The hollow foot of a robot arm stands on a flat pedestal, and this part closes its underside against dust and splashes. It sits in a round recess, 156 mm across and 5 mm deep from the pedestal's surface, over an opening of 132 mm; the recess's floor holds an O-ring on a 136.5 mm circle, 0.35 mm proud, and eight evenly spaced M3 threads on a 146 mm circle, for screws with heads 3 mm high. Nothing may touch the pedestal, the only load is the O-ring's pressure, and 5,000 are needed a year.

The recess leaves 5 mm of height and the screw heads take 3, so the cover may be at most 2 mm thick, and then the heads would lie level with the pedestal. I choose 1.5 mm, which keeps them 0.5 mm clear. A flat disc is enough, because the O-ring lies in the foot's groove and the screws are only 56 mm apart. It is laser-cut from 5052-H32 sheet, which resists coolant and needs no tool at 5,000 a year. The disc is 155.4 mm across, 0.3 mm smaller all round than the recess, so that it drops in. Eight 3.4 mm holes on the 146 mm circle clear the M3 screws.

CAD program (build123d, mm):

```python
"""Foot cover. z = 0 is its underside, 3.5 mm above the pedestal."""

from math import cos, radians, sin
from build123d import *

METRIC = {2: (0.4, 2.4, 3.8, 1.5, 4.3), 2.5: (0.45, 2.9, 4.5, 2, 5), 3: (0.5, 3.4, 5.5, 2.5, 6), 4: (0.7, 4.5, 7, 3, 7.5), 5: (0.8, 5.5, 8.5, 4, 9), 6: (1, 6.6, 10, 5, 11)}
COVER_R = 78
COVER = 1.5
COVER_SCREW_R = 73
COVER_PLAY = 0.3


def polar(r, degrees):
    return r * cos(radians(degrees)), r * sin(radians(degrees))


def circle_of(r, count, start=0):
    return [polar(r, start + 360 * k / count) for k in range(count)]


COVER_SCREWS = circle_of(COVER_SCREW_R, 8, 22.5)

with BuildPart() as cover:
    with BuildSketch():
        Circle(COVER_R - COVER_PLAY)
        with Locations(*COVER_SCREWS):
            Circle(METRIC[3][1] / 2, mode=Mode.SUBTRACT)
    extrude(amount=COVER)

result = cover.part
```
